A rubber track's idler wheel turns on two 6206 bearings, 30 mm in bore and centred 34 mm either side of the wheel's middle, on a fixed axle held in a fork. The fork's arms are 20 mm thick with 30.2 mm bores, and their outer faces are 140 mm apart; 45 mm washers on M12 bolts close both ends and have to clamp the arms onto the bearing row. Allow for 8 kN of track pull, mud and water, and removal on site with hand tools; we need 120 a year.

Half the pull, 4 kN, reaches each bearing 26 mm inside the middle of the fork arm. That bends the axle with 104 Nm, or about 40 MPa at 30 mm diameter, so the bearings' bore sets the size and not strength.

I keep it a plain cylinder of C45, ground to 29.98 mm over its whole length. It then slides through both arms, the bearings and their spacers from either side, and no shoulder has to be passed.

At 139 mm it ends 0.5 mm inside each arm's outer face. The washers therefore press on the arms and close them on the bearing row; a longer axle would take that clamping force itself. Each end is tapped M12 to a depth of 28 mm, and 1 mm chamfers lead it into the bores. It is turned and tapped from both ends, ground, then blackened, which leaves the fit unchanged.

CAD program (build123d, mm):

```python
"""Idler axle."""

from build123d import *

SLIP = 0.02
IDLER_BEARING = (30, 62, 16, 40.4)  # 6206
FORK_GAP = 100
ARM_T = 20
AXLE_L = FORK_GAP + 2 * ARM_T - 1
END_TAP_DEPTH = 28
END_DRILL_DEPTH = 34


def outline(corners):
    """A polygon; a third number rounds that corner."""
    with BuildSketch() as shape:
        Polygon(*[c[:2] for c in corners], align=None)
        for c in corners:
            if len(c) > 2:
                fillet(shape.vertices().sort_by_distance((*c[:2], 0))[0], c[2])
    return shape.sketch


def turned(corners):
    """A body of revolution about z, from its half section (radius, z)."""
    with BuildPart() as body:
        revolve(Plane.XZ * outline(corners), Axis.Z)
    return body.part


def end_hole():
    """An M12 hole in a shaft's end at z = 0, going down."""
    return turned([(0, 0), (6.5, 0), (6, -0.5), (6, -END_TAP_DEPTH), (5.1, -END_TAP_DEPTH), (5.1, -END_DRILL_DEPTH), (0, -END_DRILL_DEPTH - 1.9)])


r, end = (IDLER_BEARING[0] - SLIP) / 2, AXLE_L / 2
with BuildPart() as axle:
    Cylinder(r, AXLE_L)
    chamfer(axle.edges().filter_by(GeomType.CIRCLE), 1)
    with Locations(Pos(0, 0, end), Pos(0, 0, -end) * Rot(180, 0, 0)):
        add(end_hole(), mode=Mode.SUBTRACT)

result = axle.part
```
